An oval work lamp, 124 x 45 mm and 0.24 kg, looks out through an opening of 125 x 46 mm in the bumper of a farm carrier, and needs a mount behind it. From the lamp's centre, its flat back has two tapped M6 holes at 35 mm to each side, 12 mm deep, and a 5 mm lead that leaves in the middle. The underside of a steel deck passes 39 mm above the centre. Jolts on rough ground reach about 10 g, and mud and water come up from below. Two lamps on each machine make 240 mounts a year.

The deck above is the nearest thing to hold on to, so the mount is a flat tab that hangs from it behind the lamp. It is 98 mm wide and reaches from the deck to 18 mm below the lamp's centre. Ten g on 0.24 kg is 24 N. At 39 mm from the weld, a 3 mm plate sees 24 x 39 / 147 = 6 MPa, so S235 sheet is ample.

Two 6.6 mm holes take the M6 screws from behind, and their play lets the fitter centre the lamp in its opening. The middle hole is 14 mm, so that the 5 mm lead passes without touching its edge. The lower corners are rounded to 6 mm. The tab is laser-cut flat with no bend, welded to the deck and coated with it.

The model, in OpenSCAD:

```openscad
// Lamp plate. Hangs from the deck behind a lamp

$fn = 96;

BUMPER_TOP = 375;
BUMPER_T = 3;
LAMP_Z = 333;
LAMP_SCREW_SPAN = 70;
CLEAR_M6 = 6.6;
SIDES = [1, -1];  // left, right
eps = 0.01;

w = LAMP_SCREW_SPAN / 2 + 14;
top = BUMPER_TOP - BUMPER_T - LAMP_Z;
bottom = -18;
corner_r = 6;

module outline() {
    hull() {
        for (a = SIDES)
            translate([a * (w - corner_r), bottom + corner_r]) circle(r = corner_r);
        translate([-w, 0]) square([2 * w, top]);
    }
}

module plate() {
    difference() {
        linear_extrude(height = BUMPER_T) outline();
        for (a = SIDES)
            translate([a * LAMP_SCREW_SPAN / 2, 0, -eps])
                cylinder(h = BUMPER_T + 2 * eps, d = CLEAR_M6);
        translate([0, 0, -eps]) cylinder(h = BUMPER_T + 2 * eps, r = 7);
    }
}

plate();
```
